Behind each plug of a fibre-optic patch cord, a sleeve has to turn a side pull into a gentle bend and give the fingers something to push on. All distances run back from the rear face of the housing, whose flange is 10.8 x 7.3 mm.
- Crimp ring: 5.89 mm outside from 0.4 to about 6 mm, with three grooves 0.15 mm deep at 1.25, 2.75 and 4.25 mm. It then steps down to 3.7 mm and ends at 11 mm.
- Cord: 3.0 mm diameter. The piece is threaded onto it first and pushed home last, without glue.
- Room: no higher than 7.6 mm and no longer than 38 mm.
- Indoor use, −20 to 70 °C.
- Two per cord, 200,000 a year.

It has to stretch over the ring, hold there and still bend, so it is moulded in TPE.

The bore is 5.45 mm, so the ring stretches it by 8%, and three beads drop into the ring's grooves. Over the last 4 mm the bore is only 2.78 mm and grips the cord. The core pin tapers and draws out at the wide end, stretching the beads as it goes.

Outside, it falls from 7.0 to 6.6 mm over the first 15 mm, which cover the ring, and then to 4.3 mm at 29 mm. Stiffness thus fades toward the cord.

Nine grooves, 0.6 mm long and 0.3 mm deep at 1.3 mm pitch, run 130° round above and below. They leave a spine at each side, so the boot bends more easily up and down than sideways. The last groove leaves 0.65 mm of wall. The bend under a side pull is still to be tested.

The model, in FreeCAD:

```python
"""Boot. X runs back from the housing's front tip, so the housing's rear face is at X = HOUSING_L. Z is up."""

from math import hypot
import FreeCAD as App
import Part
from FreeCAD import Vector

HOUSING_L = 24.8
POST_D = 5
POST_L = 5.5
SWAGES, SWAGE_PITCH, SWAGE_DEPTH, SWAGE_L, SWAGE_FLANK = 3, 1.5, 0.15, 0.4, 0.3
POST_END = HOUSING_L + POST_L
YARN_D = 0.95  # all the aramid as one round strand: 0.7 mm2, wherever it is spread
CRIMP_BITE = 0.05  # a side: the ring is closed so far past the yarn's thickness
RING_T = 0.45
RING_GAP = 0.4
RING_BORE = hypot(POST_D, YARN_D) - 2 * CRIMP_BITE
RING_D = RING_BORE + 2 * RING_T
BOOT_D, BOOT_WAIST_D, BOOT_TIP_D, BOOT_BARREL_L, BOOT_L = 7, 6.6, 4.3, 15, 29
GROOVES, GROOVE_PITCH, GROOVE_L, GROOVE_DEPTH, GROOVE_ARC = 9, 1.3, 0.6, 0.3, 130
BOOT_WALL, BOOT_GRIP_L, BOOT_STRETCH = 1.1, 4, 1.08
BOOT_END = HOUSING_L + BOOT_L
CORD_D = 3

ORIGIN, X_AXIS = Vector(0, 0, 0), Vector(1, 0, 0)


def turned(corners):
    """A solid of revolution about X, from its (x, diameter) corners."""
    points = [Vector(x, d / 2, 0) for x, d in corners]
    return Part.Face(Part.makePolygon(points + points[:1])).revolve(ORIGIN, X_AXIS, 360)


def swaged(d):
    """(x, diameter) corners of the grooves round the crimp post, sunk from diameter d: yarn, ring and boot all lock into them."""
    floor, half = d - 2 * SWAGE_DEPTH, SWAGE_L / 2
    middles = [HOUSING_L + POST_L / 2 + (k - (SWAGES - 1) / 2) * SWAGE_PITCH for k in range(SWAGES)]
    return [corner for x in middles for corner in ((x - half - SWAGE_FLANK, d), (x - half, floor), (x + half, floor), (x + half + SWAGE_FLANK, d))]


waist_x, seat, grip = HOUSING_L + BOOT_BARREL_L, RING_D / BOOT_STRETCH, CORD_D / BOOT_STRETCH
taper = (BOOT_WAIST_D - BOOT_TIP_D) / 2 / (BOOT_END - waist_x)
boot = turned([(HOUSING_L, BOOT_D), (HOUSING_L, seat), *swaged(seat), (POST_END + RING_GAP, seat), (waist_x, BOOT_WAIST_D - 2 * BOOT_WALL),
               (BOOT_END - BOOT_GRIP_L, grip), (BOOT_END, grip), (BOOT_END, BOOT_TIP_D), (waist_x, BOOT_WAIST_D)])

grooves = []
for k in range(1, GROOVES + 1):
    x, r = waist_x + k * GROOVE_PITCH, BOOT_WAIST_D / 2 - taper * k * GROOVE_PITCH
    section = Part.makePlane(GROOVE_L, 2 * GROOVE_DEPTH, Vector(x - GROOVE_L / 2, r - GROOVE_DEPTH, 0))
    grooves.append(section.revolve(ORIGIN, X_AXIS, GROOVE_ARC))
for up in (90, 270):  # grooves above and below leave a spine at each side
    boot = boot.cut([groove.rotated(ORIGIN, X_AXIS, up - GROOVE_ARC / 2) for groove in grooves])

result = boot
Part.show(result)
```
